- Links two servovalves to both ends of a test cylinder: 60 L/min at 210 bar, 260 bar in a surge.
- Datum: middle of the face that meets the caps; x to the right, z to the front.
- Caps, front and rear: M10 threads at x ±31, z ±121 and ±160 mm. Chamber ports, 11 mm, at x −16, z +129 and x +16, z −129. Bearing feeds, 5 mm, at x 0, z ±168. Dowels, 8 mm, stand out 10 mm at x +20, z +129 and x −20, z −141.
- Valves, opposite the caps: two ISO 10372-04 patterns, pressure port to the rear.
- Supply enters from a block on the left and return leaves by one on the right, each 91 x 82 mm and held by M10 screws on 66 x 52 mm. Both sit in the middle of their side. The bearings' oil arrives separately from the left block, at z +12, 13 mm from the caps' face.
- Two relief cartridges, M18 x 1.5 and 54 mm long, must each spill one working line into the other.
- 60 a year.

Five straight galleries run lengthwise in a block of 96 x 95 x 356 mm. The two working lines lie 26 mm under the valve face, pressure and return at 60 mm, and the bearing feed at 82 mm, nearest the caps.

The chamber ports must come up from the caps past the deeper lines. So the pressure gallery, drilled from the rear, stops at z +59, and the return gallery, drilled from the front, at z −59. Neither reaches the chamber port on its side at z ±129. Working and feed lines are drilled from both ends and meet in the middle.

A relief cartridge closes one end of each working line, with a cross drilling into the other line. At the caps, the bearing feed would run into the gallery's end plug at z ±168. I drill it at ±155, and a shallow sealed pocket bridges the 13 mm.

C45 block is milled and drilled, then nickel plated against rust.

CAD program (CadQuery, mm):

```python
"""Manifold. The origin is the middle of the valve face; y runs from there to the caps' face, at 95."""

import math
import cadquery as cq

CAP_GAP = 210
PORT_X = -16
PORT_AT = 24
MANIFOLD_DOWEL_D, MANIFOLD_DOWEL_L, MANIFOLD_DOWELS = 8, 20, ((20, 24), (20, 36))  # in the front and the rear cap; unlike, so that the manifold fits one way
MANIFOLD_W, MANIFOLD_T, MANIFOLD_L, MANIFOLD_CORNER, MANIFOLD_EDGE = 96, 95, 356, 2, 1
MANIFOLD_SCREW_X, MANIFOLD_SCREW_AT = 31, (16, 55)
PAD_Z, PAD_SCREWS, PAD_PORT_R = 67, (22.2, 32.5), 11.1  # ISO 10372-04 with P to the rear, for internally piloted valves
PAD_PIN, PAD_PIN_HOLE = (9.9, -12.7), (3.5, 4)  # its locating hole G, between P and A
WORK_GALLERY, MAIN_GALLERY, FEED_GALLERY, CROSS_Y = (14.75, 26), (12.5, 60), (0, 82), 50
FEED_POCKET_AT, FEED_HOLE_AT = 56, 50
SHOCK_OUTLET_AT, SHOCK_ROOM_L, SHOCK_NOSE_D, SHOCK_L = 34, 42, 15, 54  # the shock valves' cavities, from the manifold's ends
PILOT_OUT_Z = 12
ARM_SCREWS = (33, 26)
# Steps of a hole: ("drill", d, depth) ends in a 118 degree point; ("seat", d, depth), ("ream", d, depth)
# and ("tap", d, pitch, depth) have a flat floor
POINT = 0.5 / math.tan(math.radians(59))
SIDES = {"+X": (1, 0, 0), "-X": (-1, 0, 0), "+Y": (0, 1, 0), "-Y": (0, -1, 0), "+Z": (0, 0, 1), "-Z": (0, 0, -1)}
PLUG_M14 = (14, 1.5, 19, 3, 12)  # d, pitch, head_d, head_h, length
PLUG_M18, PLUG_M22 = (18, 1.5, 23, 4, 12), (22, 1.5, 27, 4, 12)
RING_PORT = (14, 2)  # bore, cord
RING_MAIN = (22, 2)
SQUEEZED = 0.78
M10_HEAD = ("seat", 18, 12)
M10_TAPPED = (("tap", 10, 1.5, 15), ("drill", 8.5, 19))


def ring_seat(ring):
    bore, cord = ring
    return ("seat", bore + 2 * cord, round(cord * SQUEEZED, 2))


def plugged(plug, depth, rim=1):
    """A drilling whose plug lies flush with the face."""
    d, pitch, head_d, head_h, length = plug
    return (("seat", head_d + rim, head_h), ("tap", d, pitch, head_h + length + 2.5), ("drill", d - pitch, depth))


def over_dowel(d, out):
    """The hole that takes a dowel's free end."""
    return (("drill", d + 0.2, out + 1),)


def four(a, b):
    return [(-a, -b), (a, -b), (a, b), (-a, b)]


PAD_PORTS = {"P": (0, -PAD_PORT_R), "T": (0, PAD_PORT_R), "A": (PAD_PORT_R, 0), "B": (-PAD_PORT_R, 0)}
PADS = (PAD_Z, -PAD_Z)
END, INNER, MIDDLE = MANIFOLD_L / 2, CAP_GAP / 2, MANIFOLD_T / 2
WORK_DRILLING = plugged(PLUG_M18, 22) + (("drill", 16, END + 6),)  # the long galleries are drilled from both ends
SHOCK_DRILLING = plugged(PLUG_M18, SHOCK_ROOM_L) + (("ream", SHOCK_NOSE_D, SHOCK_L + 2), ("drill", SHOCK_NOSE_D - 0.5, END - 5))
FEED_DRILLING = (("tap", 18, 1.5, 13), ("drill", 16.5, 17), ("drill", 15, END + 1))
MAIN_DRILLING = plugged(PLUG_M22, END + PAD_Z - PAD_PORT_R + 3)
CROSS_DRILLING = plugged(PLUG_M14, MANIFOLD_W / 2 - 2, rim=3)
# Each entry: side, points, steps
MANIFOLD_HOLES = {
    "cap screws": ("-Y", [(x, 0, z) for at in MANIFOLD_SCREW_AT for x, z in four(MANIFOLD_SCREW_X, INNER + at)], (M10_HEAD, ("drill", 10.5, MANIFOLD_T + 1))),
    "pad screws": ("-Y", [(x, 0, pad + z) for pad in PADS for x, z in four(*PAD_SCREWS)], (("tap", 8, 1.25, 12.5), ("drill", 6.8, 15))),
    "pad pin holes": ("-Y", [(PAD_PIN[0], 0, pad + PAD_PIN[1]) for pad in PADS], (("drill", *PAD_PIN_HOLE),)),
    "pad ports A and B": ("-Y", [(PAD_PORTS[p][0], 0, pad) for pad in PADS for p in "AB"], (("drill", 8, WORK_GALLERY[1] - 2),)),
    "pad ports P and T": ("-Y", [(0, 0, pad + PAD_PORTS[p][1]) for pad in PADS for p in "PT"], (("drill", 8, CROSS_Y - 2),)),
    "chamber ports": ("+Y", [(s * PORT_X, MANIFOLD_T, s * (INNER + PORT_AT)) for s in (1, -1)], (ring_seat(RING_PORT), ("drill", 11, MANIFOLD_T - WORK_GALLERY[1]))),
    "feed pockets": ("+Y", [(0, MANIFOLD_T, s * (INNER + FEED_POCKET_AT)) for s in (1, -1)], (ring_seat(RING_MAIN),)),
    "bearing feeds": ("+Y", [(0, MANIFOLD_T, s * (INNER + FEED_HOLE_AT)) for s in (1, -1)], (("drill", 5, MANIFOLD_T - FEED_GALLERY[1]),)),
    "dowels": ("+Y", [(s * x, MANIFOLD_T, s * (INNER + z)) for s, (x, z) in zip((1, -1), MANIFOLD_DOWELS)], over_dowel(MANIFOLD_DOWEL_D, MANIFOLD_DOWEL_L / 2)),
    "pilot inlet": ("-X", [(-MANIFOLD_W / 2, FEED_GALLERY[1], PILOT_OUT_Z)], (("drill", 5, MANIFOLD_W / 2),)),
    "pressure cross drillings": ("-X", [(-MANIFOLD_W / 2, CROSS_Y, pad - PAD_PORT_R) for pad in PADS], CROSS_DRILLING),
    "return cross drillings": ("+X", [(MANIFOLD_W / 2, CROSS_Y, pad + PAD_PORT_R) for pad in PADS], CROSS_DRILLING),
    # A shock valve closes one end of each work gallery, and spills across into the other gallery
    "gallery A, front": ("+Z", [(*WORK_GALLERY, END)], SHOCK_DRILLING),
    "gallery A, rear": ("-Z", [(*WORK_GALLERY, -END)], WORK_DRILLING),
    "gallery B, front": ("+Z", [(-WORK_GALLERY[0], WORK_GALLERY[1], END)], WORK_DRILLING),
    "gallery B, rear": ("-Z", [(-WORK_GALLERY[0], WORK_GALLERY[1], -END)], SHOCK_DRILLING),
    "shock valve outlets": ("-X", [(-MANIFOLD_W / 2, WORK_GALLERY[1], s * (END - SHOCK_OUTLET_AT)) for s in (1, -1)], plugged(PLUG_M14, MANIFOLD_W / 2 + WORK_GALLERY[0], rim=3)),
    "return gallery": ("+Z", [(*MAIN_GALLERY, END)], MAIN_DRILLING),
    "pressure gallery": ("-Z", [(-MAIN_GALLERY[0], MAIN_GALLERY[1], -END)], MAIN_DRILLING),
    "feed gallery, front": ("+Z", [(*FEED_GALLERY, END)], FEED_DRILLING),
    "feed gallery, rear": ("-Z", [(*FEED_GALLERY, -END)], FEED_DRILLING),
}
for side, s in (("+X", 1), ("-X", -1)):
    MANIFOLD_HOLES["block screws " + side] = (side, [(s * MANIFOLD_W / 2, MIDDLE + y, z) for y, z in four(*ARM_SCREWS)], M10_TAPPED)
    MANIFOLD_HOLES["block port " + side] = (side, [(s * MANIFOLD_W / 2, MIDDLE, 0)], (("drill", 18, MANIFOLD_W / 2 - MAIN_GALLERY[0] + 1),))


def places(side, points):
    """A place on each hole's axis, with z pointing out."""
    x_dir = (0, -1, 0) if "Z" in side else (0, 0, 1)
    return [cq.Location(cq.Plane(origin=point, xDir=x_dir, normal=SIDES[side])) for point in points]


def cutter(steps):
    """What one hole takes away, from z = 0 down."""
    hole = cq.Workplane("XY")
    for kind, d, *_, depth in steps:
        hole = hole.union(cq.Workplane("XY").circle(d / 2).extrude(-depth))
        if kind == "drill":
            tip = POINT * d
            hole = hole.union(cq.Workplane(obj=cq.Solid.makeCone(0, d / 2, tip, pnt=cq.Vector(0, 0, -depth - tip))))
    return hole.val()


def drill(part, table):
    """Cuts every hole of a table from the part."""
    for side, points, steps in table.values():
        tool = cutter(steps)
        for place in places(side, points):
            part = part.cut(cq.Workplane(obj=tool.moved(place)))
    return part


manifold = (
    cq.Workplane("XY", origin=(0, MIDDLE, 0))
    .box(MANIFOLD_W, MANIFOLD_T, MANIFOLD_L)
    .edges("|Z")
    .chamfer(MANIFOLD_CORNER)
    .faces("|Z")
    .edges()
    .chamfer(MANIFOLD_EDGE)
)

result = drill(manifold, MANIFOLD_HOLES)
```
